A robot's round column has a hand hole through which a fitter reaches a motor's plugs. This part closes it.

- Column: 236 mm outside diameter.
- Hole: 100 mm across, cut square to the column's side.
- Two M5 threads in the column, 58 mm above and 58 mm below the hole's centre.
- A duct turns round the column and sweeps past the hole at a radius of 139 mm from the column's axis.
- Keeps out oil, dust and fingers; carries no load.
- Comes off for service with a hand tool.
- Needed: 60 a year.

A flat plate won't do. At the sides of a 100 mm hole the column's surface has already fallen back 118 − √(118² − 50²) = 11 mm, which leaves a gap for fingers. The cover is therefore rolled to the column's 118 mm radius.

It is laser-cut from 1.5 mm DC01 sheet, stiff enough for a part that carries nothing. It is 132 mm high and spans 64°, about 132 mm along the curve. That overlaps the hole by 16 mm at top and bottom and about 14 mm at the sides.

Two 5.5 mm holes match the threads and lie 8 mm from the edges. The outside is rolled to 119.5 mm radius, and stands 1 mm further out on its sealing strip. With low button heads it reaches about 123 mm, so the duct passes with some 16 mm to spare.

Bare sheet on the column's unmachined cast face, with only two screws to hold it there, would let in oil and dust. The cover therefore has a self-adhesive strip of soft closed-cell NBR sponge rubber, 10 mm wide and 2 mm thick, right round its inside, centred 8 mm from the edges and punched for the screws. The strip ends 13 mm in from the edges, so it lies on the column all round the hole. Pressed to about 1 mm, it fills the unevenness of the casting.

The model, in build123d:

```python
"""Hatch cover. z is the column's axis and starts at the cover's lower edge, 66 mm below the hole's centre; the hole faces -x."""

import math
from functools import cache
from types import SimpleNamespace as Sizes
from build123d import *

X = Vector(1, 0, 0)
Y = Vector(0, 1, 0)
SHOULDER_HEIGHT = 1400
LEAD_IN = 0.5
PITCH = {3: 0.5, 4: 0.7, 5: 0.8, 6: 1, 8: 1.25, 10: 1.5, 12: 1.75, 16: 2, 32: 1.5}
CLEARANCE = {3: 3.4, 4: 4.5, 5: 5.5, 6: 6.6, 8: 9, 10: 11, 12: 13.5, 16: 18}
COUNTERBORE = {3: 6.5, 4: 8, 5: 10, 6: 11, 8: 15, 10: 18}
LARGE_MOTOR = Sizes(name="AC servomotor 1.5 kW 200 V, 7.2 N m, 130 square, with 24 V brake and absolute encoder", grams=8900, torque=7.2,
                    side=130, corner=162, pilot=110, pilot_h=6, pcd=145, screw=8, flange=12, frame=128, brake=42, cap=84, cap_l=32, shaft=22, shaft_l=55, key=6)
LARGE_REDUCER = Sizes(name="cycloidal reducer 200, 141 to 1, 890 N m, sealed, with two angular contact bearings", grams=15500, ratio=141,
                      d=200, flange=24, pcd=183, screw=8, body=166, depth=32, top=40, face=46, out=140, out_pcd=112, out_screw=10, out_depth=20,
                      out_angles=[mid + 22 * k for mid in (135, 315) for k in range(-2, 3)], pin=(10, 112, 22, 12), motor=LARGE_MOTOR)
PILOT_DEPTH = 5  # a cycloidal reducer's output stands so deep in the link that it carries
CARRIAGE = Sizes(x=(-410, 290), y=(-440, 360), top=210, t=8, radius=12, rib_x=150, foot=(80, 10), anchor_x=(-290, 290))
PAD = Sizes(side=440, t=19)
PEDESTAL = Sizes(foot=410, top=330, t=24, d=305, wall=8, length=228, bore=200, bolts=(185, 120))
PEDESTAL_Z = CARRIAGE.top + PAD.t
COLUMN_Z = PEDESTAL_Z + 2 * PEDESTAL.t + PEDESTAL.length
TURRET_UNDER = -170  # from the shoulder's height
COLUMN = Sizes(d=236, wall=8, foot=330, foot_t=24, band=262, collar=226, window=(116, 64), window_z=247, earth_z=10,
               top=SHOULDER_HEIGHT + TURRET_UNDER - 3 - COLUMN_Z, seat=SHOULDER_HEIGHT + TURRET_UNDER + PILOT_DEPTH - LARGE_REDUCER.face - COLUMN_Z)
HATCH = Sizes(d=100, z=535, screws=58, h=132, angle=64, t=1.5)  # a hand's way to the swivel motor's plugs


def polar(r, angle):
    return r * math.cos(math.radians(angle)), r * math.sin(math.radians(angle))


def facing(at, out):
    """The plane through a point that looks along out."""
    out = Vector(out).normalized()
    return Plane(at, x_dir=Y if abs(out.X) > 0.99 else X - out * out.X, z_dir=out)


def outline(points):
    """A sketch through corners (x, y) or (x, y, radius)."""
    if sum(a[0] * b[1] - a[1] * b[0] for a, b in zip(points, points[1:] + points[:1])) < 0:
        points = points[::-1]
    with BuildSketch() as sketch:
        Polygon(*[p[:2] for p in points], align=None)
        for x, y, radius in (p for p in points if len(p) > 2 and p[2]):
            fillet(sketch.vertices().sort_by_distance((x, y, 0))[0], radius)
    return sketch.sketch


def spin(points, plane=Plane.XY, mode=Mode.ADD):
    """Revolves corners (radius, height) about the plane's normal."""
    section = Plane(plane.origin, x_dir=plane.x_dir, z_dir=-plane.y_dir)
    return revolve(section * outline(points), Axis(plane.origin, plane.z_dir), mode=mode)


def raise_up(sketch, plane, low, high, mode=Mode.ADD, taper=0):
    """Extrudes a sketch from low to high along the plane's normal."""
    return extrude(plane.offset(low) * sketch, abs(high - low), dir=plane.z_dir * math.copysign(1, high - low), taper=taper, mode=mode)


@cache
def disc(d, bore=0, at=(0, 0)):
    with BuildSketch() as sketch:
        with Locations(at):
            Circle(d / 2)
            if bore:
                Circle(bore / 2, mode=Mode.SUBTRACT)
    return sketch.sketch


def sector(inner, outer, start, end):
    """A part of a ring between two radii and two angles."""
    with BuildSketch() as sketch:
        add(disc(2 * outer, 2 * inner))
        add(outline([(0, 0), *[polar(2 * outer, start + (end - start) * k / 3) for k in range(4)]]), mode=Mode.INTERSECT)
    return sketch.sketch


def holes(name, out, spots, d, depth, kind="clear", sunk=None, above=0, cored=0, point=140):
    """Round features with their mouths at spots, machined from the side out.
    kind: clear, blind, tap, tap through, dowel, ream, spot (a spot face), seat (a bored fit) or room (milled; with depth 0 a facing).
    sunk: a counterbore (d, depth); above: metal that may stand over the mouth; cored: the opening that is there before; point: the angle of its drill."""
    return Sizes(name=name, out=Vector(out).normalized(), spots=[Vector(p) for p in spots], d=d, depth=depth, kind=kind, sunk=sunk, above=above, cored=cored, point=point)


def bolt_holes(name, out, spots, screw, depth, sunk=0, above=0):
    return holes(name, out, spots, CLEARANCE[screw], depth, sunk=(COUNTERBORE[screw], sunk) if sunk else None, above=above)


def drill_depth(hole):
    """How deep the full diameter of the drill goes in a blind hole."""
    return hole.depth + (3 * PITCH[hole.d] if hole.kind == "tap" else 1.5)


def hole_section(hole):
    r, top = hole.d / 2, hole.above + 0.01
    points = [(0, top), (r, top)]
    if hole.sunk:
        points = [(0, top), (hole.sunk[0] / 2, top), (hole.sunk[0] / 2, -hole.sunk[1]), (r, -hole.sunk[1])]
    if hole.kind == "seat":
        points = [(0, top), (r + LEAD_IN, top), (r + LEAD_IN, 0), (r, -LEAD_IN)]
    if hole.kind in ("tap", "dowel"):
        core = r - (PITCH[hole.d] / 2 if hole.kind == "tap" else 0.03)
        return points + [(r, -hole.depth), (core, -hole.depth), (core, -drill_depth(hole)), (0, -drill_depth(hole) - core / math.tan(math.radians(hole.point / 2)))]
    return points + [(r, -hole.depth), (0, -hole.depth - r * math.tan(math.radians(31)) * (hole.kind == "blind"))]


@cache
def cutter(section):
    with BuildPart() as tool:
        spin(list(section))
    return tool.part


def machine(features):
    """Takes holes and pockets out of the piece that is being built."""
    for feature in vars(features).values():
        if hasattr(feature, "sketch"):
            raise_up(feature.sketch, feature.plane, -feature.depth, feature.above + 0.01, Mode.SUBTRACT)
        else:
            add([facing(p, feature.out).location * cutter(tuple(hole_section(feature))) for p in feature.spots], mode=Mode.SUBTRACT)


HATCH_SCREWS = [(-COLUMN.d / 2, 0, HATCH.z + side * HATCH.screws) for side in (-1, 1)]
HATCH_CUTS = Sizes(screws=bolt_holes("screw holes", -X, [(x - HATCH.t, y, z - HATCH.z + HATCH.h / 2) for x, y, z in HATCH_SCREWS], 5, HATCH.t + 0.5))
# The sheet alone: its sealing strip of sponge rubber, 10 x 2, is stuck on inside
sketch = sector(COLUMN.d / 2, COLUMN.d / 2 + HATCH.t, 180 - HATCH.angle / 2, 180 + HATCH.angle / 2)
t = HATCH.h
features = HATCH_CUTS
plane = Plane.XY

with BuildPart() as piece:
    raise_up(sketch, plane, 0, t)
    machine(features or Sizes())

result = piece.part
```
